Needed 80 times a year: the fixed foot for a hydraulic cylinder that tilts a platform sideways. From the cylinder's pin as datum, a channel 80 mm tall with 7 mm walls and root radii of up to 2 mm lies outboard at the same height, with its mouth 31 mm and the inside of its web 64 mm away. A vertical cross plate stands behind, its lower edge 49 mm above the pin and its face 9.5 mm behind the cylinder's centre plane. The cylinder lies level and points toward the middle of the machine. Its fork has a 20 mm slot, 36 mm deep from the pin, and takes a 20 mm pin in a bush 23 mm outside and 15 mm long. It pushes outboard with 25 kN and pulls with 15 kN, and swings a little as the platform tilts.

The push is the larger force, so it should go straight into the channel. The lug's tail, 65 mm tall, slides into the channel with 0.5 mm of room above and below and bears on the inside of the web, so that the weld does not carry that thrust alone. Sharp corners would meet the channel's root radii, which at 2 mm would hold the tail 0.7 mm off the web. Both corners are therefore cut back by 2 mm at 45°, and the 61 mm between them bears.

Upward, a 60 mm wide tab reaches 84 mm above the pin. It overlaps the cross plate by 35 mm, enough for seams that hold the lug upright.

The fork's slot sets the thickness: 19 mm plate leaves about 1 mm. Round the 23 mm bush seat the nose has a 21 mm radius, which stays well inside the 36 mm throat. The pull then works on 2 × 9.5 × 19 mm, or 42 MPa. The push loads the bush with 25 kN / (20 × 15) = 83 MPa.

It is flat S355 plate cut by laser. Only the bush seat is drilled and reamed.

The part in build123d (millimetres):

```python
"""Roll lug. Stands in a top channel and on the rear plate; the origin is the foot of a roll cylinder, and x points outward."""

import math
from build123d import *

T19 = 19.05
RAIL = (80, 40, 7)
RAIL_X = 386
ROLL_BUSH = (20, 23, 15)
ROLL_FOOT_X = 355
TAIL_BEVEL = 2  # at 45 degrees; clears the channel's root radii, so that the tail bears on the web


def polar(radius, degrees):
    return radius * math.cos(math.radians(degrees)), radius * math.sin(math.radians(degrees))


def holes(d, *points):
    """Round holes in a sketch."""
    with Locations(*points):
        Circle(d / 2, mode=Mode.SUBTRACT)


def tangent(point, centre, radius, side):
    """Where a line from point touches a circle, on its left (1) or right (-1) as seen from the point."""
    reach = Vector(point) - Vector(centre)
    turn = math.degrees(math.atan2(reach.Y, reach.X) - side * math.acos(radius / reach.length))
    return tuple(Vector(centre) + Vector(polar(radius, turn)))[:2]


def lug_outline(left, right, centre, radius):
    """From a straight foot, left to right, two flanks that run into a round nose about centre."""
    side = 1 if (Vector(right) - Vector(left)).cross(Vector(centre) - Vector(left)).Z > 0 else -1
    Polygon(left, right, tangent(right, centre, radius, -side), tangent(left, centre, radius, side), align=None)
    with Locations(centre):
        Circle(radius)


half, mouth, web, top = RAIL[0] / 2 - RAIL[2] - 0.5, RAIL_X - 1 - ROLL_FOOT_X, RAIL_X + RAIL[1] - RAIL[2] - ROLL_FOOT_X, 84
with BuildPart() as lug:
    with BuildSketch():
        Polygon((mouth, -half), (web - TAIL_BEVEL, -half), (web, TAIL_BEVEL - half), (web, half - TAIL_BEVEL), (web - TAIL_BEVEL, half), (mouth, half), (mouth, top), (-mouth, top), align=None)
        lug_outline((-mouth, top), (mouth, -half), (0, 0), 21)
        holes(ROLL_BUSH[1], (0, 0))
    extrude(amount=T19)

result = lug.part
```
